Two free-running wheels carry the rear of a 0.5 kg robot vacuum cleaner on hard floors. Design the wheel; 400,000 are needed a year.

It turns on a fixed steel pin, 2 mm across, whose axis is 13 mm above the floor. The pocket around it is 8.4 mm wide at its narrowest, centred on the wheel, and leaves a radius of 14 mm about the pin. Each wheel carries 1.3 N and turns at about 150 rpm when the robot runs at 0.2 m/s. Hair and grit get in, and nobody will ever oil it. It should roll easily and leave no marks.

The load is tiny: 1.3 N on a bore 2 mm wide and 8 mm long is 0.08 MPa. A plain polypropylene bore on the steel pin runs dry at that, so wheel and bearing are one moulding without a bush.

The pin's height fixes the diameter at 26 mm. The hub uses 8 mm of the pocket's width, which keeps the wheel upright on its pin and leaves 0.2 mm at each side. The bore is 2.2 mm for a free fit.

Between hub and rim there is only a 1.4 mm web in the middle plane, so the walls stay thin and cool evenly. The rim is 6.8 mm wide and its tread falls 0.6 mm from the middle to each edge. This gives both mould halves their draft from a parting line at the crown.

The part in build123d (millimetres):

```python
"""Idler wheel. About its own axis"""

import math
from build123d import *

DRAFT = 1.0
RIB_DRAFT = 0.6
RUN = 0.2
LEAD = 0.3  # lead-in chamfer
SHAFT_D = 2.0
IDLER_D = 26
IDLER_W = 8
UP = (Align.CENTER, Align.CENTER, Align.MIN)
CUT = Mode.SUBTRACT


def lean(height, degrees=DRAFT):
    return abs(height) * math.tan(math.radians(degrees))


def posts(spots, d, root, tip, draft=RIB_DRAFT, mode=Mode.ADD):
    """Round posts or cored holes, d across at the tip and wider at the root."""
    wide, height = d / 2 + lean(tip - root, draft), abs(tip - root)
    with Locations(*[(x, y, min(root, tip)) for x, y in spots]):
        if not draft:
            Cylinder(d / 2, height, align=UP, mode=mode)
        else:
            Cone(*((wide, d / 2) if tip > root else (d / 2, wide)), height, align=UP, mode=mode)


def holes(spots, d, mouth, end, lead=0.0):
    """Straight pin holes, with a lead-in at the mouth."""
    posts(spots, d, mouth, end, 0, CUT)
    if lead:
        posts(spots, d, mouth, mouth + math.copysign(lead, end - mouth), 45, CUT)


def section(points, plane=Plane.XZ):
    """A polygon to revolve or extrude; a third number rounds that corner."""
    with BuildSketch(plane) as profile:
        Polygon(*[p[:2] for p in points], align=None)
        for u, v, radius in (p for p in points if len(p) > 2):
            fillet(profile.vertices().sort_by_distance((u, v, 0))[0], radius)
    return profile.sketch


CENTRE = [(0, 0)]

r, w = IDLER_D / 2, IDLER_W / 2
half = [(2.5, w), (2.6, 0.7), (r - 1.8, 0.7), (r - 1.7, w - 0.6), (r - 0.6, w - 0.6, 0.5)]
with BuildPart() as wheel:
    revolve(section([(0, w), *half, (r, 0), *[(p[0], -p[1], *p[2:]) for p in reversed(half)], (0, -w)]), Axis.Z)
    holes(CENTRE, SHAFT_D + RUN, w, -w, LEAD)

result = wheel.part
```
